Above each of the rover's wheels a vertical spindle turns for steering. Design the housing that carries its bearings, four a year.

Heights are from the underside of the lower bearing, on the spindle's axis. Two sealed angular contact bearings, 12 x 24 x 6, sit back to back at 0 to 6 and 9 to 15. The spindle's flange, 32 mm in diameter, lies from −4 to −1. The steering head, 52 mm across, rests on the housing at 16. It has a 27 mm pilot bore 1.2 deep, and clearance holes for four M3 screws at (±20.5,±8).

Under the flange is the wheel's bracket, top at −4. Its pad is 38 mm across, with an arm 12 mm wide that points to 180° when the wheel is straight. Steering covers ±100° and must be stopped just beyond, against 3 N·m. The bearings take a tilting moment of 15 N·m. The wheels throw up sand.

Two bearings on one axis call for a turned piece. I use 6061-T6, 52 mm in diameter to match the head, anodised black.

The 24 mm seats are bored from both ends against a 3 mm shoulder that sets the bearings' spacing. With 25° contact their lines of load lie about 17 mm apart, so 15 N·m becomes some 860 N on each. A 1 mm collar on top pilots the head, and four M3 threads hold it.

The underside reaches down to −2 round the flange, in a 33 mm recess. The 0.5 mm gap makes a labyrinth against coarse sand without friction. Grains finer than the gap can pass, and are left to the bearings' own seals.

Two 3 mm holes at 22.5 mm radius, 57° either side of 0°, take stop pins. These pass outside the pad and meet the bracket's arm at about 103°. The arm's flank pushes on a pin 21.2 mm from the axis, so at 3 N·m a pin takes 141 N. Pockets 14.5 mm deep, milled from above, remove weight between the seats and the outer wall.

CAD program (build123d, mm):

```python
"""Steering housing. z runs up from the wheel's axle; the underside of the lower bearing is at z = 118."""

import math
from collections import namedtuple
from build123d import *

Z = Vector(0, 0, 1)
UP = (Align.CENTER, Align.CENTER, Align.MIN)


def polar(radius, angle):
    return radius * math.cos(math.radians(angle)), radius * math.sin(math.radians(angle))


def four(x, y, about=(0, 0)):
    return [(about[0] + i * x, about[1] + j * y) for i in (-1, 1) for j in (-1, 1)]


LEAD = 0.4  # lead-in of seats and shaft ends
SLIP = 0.05
PITCH = {2: 0.4, 2.5: 0.45, 3: 0.5, 4: 0.7, 5: 0.8}


class Bearing(namedtuple("Bearing", "name bore od width grip")):
    """grip: the light interference of its seats."""

    @property
    def journal(self):
        return round(self.bore + self.grip, 3)

    @property
    def seat(self):
        return round(self.od - self.grip, 3)


STEER_BEARING = Bearing("Steering bearing", 12, 24, 6, 0.006)  # 7901, angular contact, back to back
STEER = 100
SPINDLE_FLANGE = 32
STEER_BEARINGS_Z = (118, 127)
HOUSING_D, HOUSING_Z, HEAD_Z, HEAD_PILOT, POCKET_R = 52, 116, 134, 27, 19.3
HEAD_HOLES = four(20.5, 8)
STEER_PINS = [polar(22.5, way * (157 - STEER)) for way in (-1, 1)]  # the bracket meets them just past its range


def outline(corners, plane=Plane.XY):
    """A sketch through corners (x, y) or (x, y, size): a positive size rounds the corner, a negative one bevels it."""
    with BuildSketch(plane) as sketch:
        with BuildLine():
            Polyline([corner[:2] for corner in corners], close=True)
        make_face()
        for x, y, size in (corner for corner in corners if len(corner) == 3):
            vertex = sketch.vertices().sort_by_distance((x, y, 0))[0]
            if size > 0:
                fillet(vertex, size)
            else:
                chamfer(vertex, -size)
    return sketch.sketch


def turning(*corners):
    """The half section of a round piece, from corners (diameter, z) or (diameter, z, size)."""
    return outline([(d / 2, *rest) for d, *rest in corners], Plane.XZ)


def drill(at, way, d, depth, lead=0):
    """A hole from the point at, with a lead-in or countersink of 90 degrees."""
    with Locations(Plane(origin=at, z_dir=way)):
        Cylinder(d / 2, depth, align=UP, mode=Mode.SUBTRACT)
        if lead:
            Cone(d / 2 + lead, d / 2, lead, align=UP, mode=Mode.SUBTRACT)


def tap(at, way, d, depth):
    """A blind tapped hole; the tap drill runs two pitches further."""
    drill(at, way, d, depth)
    drill(at, way, d - PITCH[d], depth + 2 * PITCH[d])


seat, (low, high) = STEER_BEARING.seat, STEER_BEARINGS_Z
with BuildPart() as housing:
    revolve(turning((SPINDLE_FLANGE + 1, HOUSING_Z), (HOUSING_D, HOUSING_Z, -1.5), (HOUSING_D, HEAD_Z), (HEAD_PILOT - SLIP, HEAD_Z),
                    (HEAD_PILOT - SLIP, HEAD_Z + 1, -0.3), (seat, HEAD_Z + 1, -LEAD), (seat, high), (seat - 3, high),
                    (seat - 3, low + STEER_BEARING.width), (seat, low + STEER_BEARING.width), (seat, low, -LEAD), (SPINDLE_FLANGE + 1, low)), Axis.Z)
    with BuildSketch(Plane.XY.offset(HEAD_Z)):  # lightening pockets
        for start in (81, 226):
            SlotArc(Edge.make_circle(POCKET_R, start_angle=start, end_angle=start + 53), 11.4)
        with PolarLocations(POCKET_R, 2):
            Circle(5)
    extrude(amount=low + 1.5 - HEAD_Z, mode=Mode.SUBTRACT)
    for x, y in HEAD_HOLES:
        tap((x, y, HEAD_Z), -Z, 3, 6)
    for x, y in STEER_PINS:
        drill((x, y, HOUSING_Z), Z, 3, HEAD_Z - HOUSING_Z)

result = housing.part
```
